This nut closes a cable clamp on a 1/2-13 UNC grade 8 bolt, at 102 N m and 40 kN, and crews turn it with a 7/8 in socket. It seats on a hardened washer with a 17.5 mm bore. Below the washer there is a free passage, 17.2 mm at its narrowest, to a depth of 34 mm under the seat. With the clamp shut, the bolt's end stands 29 mm above the seat. To let a cable in, the clamp opens by 58 mm, which draws the bolt's end down to 29 mm below the seat, and the nut must still be on the thread. A soft cover grips the hex. The clamp lives outdoors; 20,000 a year.

An ordinary nut would drop off halfway through the opening, so the thread has to sit below the seat. I carry it on a sleeve 33 mm long, which keeps 3.8 mm of thread on the bolt when the clamp is fully open.

The sleeve is 16.5 mm in diameter to pass the washer and the passage. Its lowest 25 mm are tapped, nearly 13 threads; above that the bore clears the bolt at 13.3 mm. That is the weakest section, 74.9 mm², and 40 kN gives 534 MPa. Hence 23MnB4, hardened to suit a grade 8 bolt.

A round collar, 28 mm across and 5.5 mm thick, bears on the washer, with a 0.4 mm radius beneath it. The hex above is 22.2 mm across flats and tall enough for a full socket and the cover.

Sleeve and hex are both narrower than the collar between them, which leaves no undercut, so the blank can be cold formed solid in three blows, then drilled, tapped, hardened and coated black. The bore, 58 mm from end to end, is too deep to pierce.

The part in build123d (millimetres):

```python
"""Nut. A cold-formed sleeve nut with a tall hex on a round collar, tapped in the sleeve. Its origin is under the collar."""

from build123d import *

THREAD = 12.7
HEX = 22.2
HEX_CORNERS = 25.2
HEX_EDGE = 1
NUT_H = 25.4
COLLAR_D, COLLAR_H, COLLAR_EDGE, NECK_R = 28, 5.5, 1, 0.4
SLEEVE_D, SLEEVE_L = 16.5, 33  # the sleeve reaches through the washer into the passage, and stays on the bolt while the clamp opens for a cable
NUT_BORE, THREAD_L = 13.3, 25

sleeve, collar, corners = SLEEVE_D / 2, COLLAR_D / 2, HEX_CORNERS / 2
with BuildPart() as nut:
    with BuildSketch(Plane.XZ):
        Polygon((THREAD / 2, -SLEEVE_L), (sleeve - NECK_R, -SLEEVE_L), (sleeve, NECK_R - SLEEVE_L), (sleeve, 0), (collar - COLLAR_EDGE, 0),
                (collar, COLLAR_EDGE), (collar, COLLAR_H), (corners, COLLAR_H), (corners, NUT_H - HEX_EDGE), (HEX / 2, NUT_H),
                (NUT_BORE / 2, NUT_H), (NUT_BORE / 2, THREAD_L - SLEEVE_L), (THREAD / 2, THREAD_L - SLEEVE_L), align=None)
        fillet(vertices().sort_by_distance((sleeve, 0))[0], NECK_R)
    revolve(axis=Axis.Z)
    with BuildSketch(Plane.XY.offset(COLLAR_H)):
        Circle(collar)
        RegularPolygon(HEX / 2, 6, major_radius=False, mode=Mode.SUBTRACT)
    extrude(amount=NUT_H, mode=Mode.SUBTRACT)

result = nut.part
```
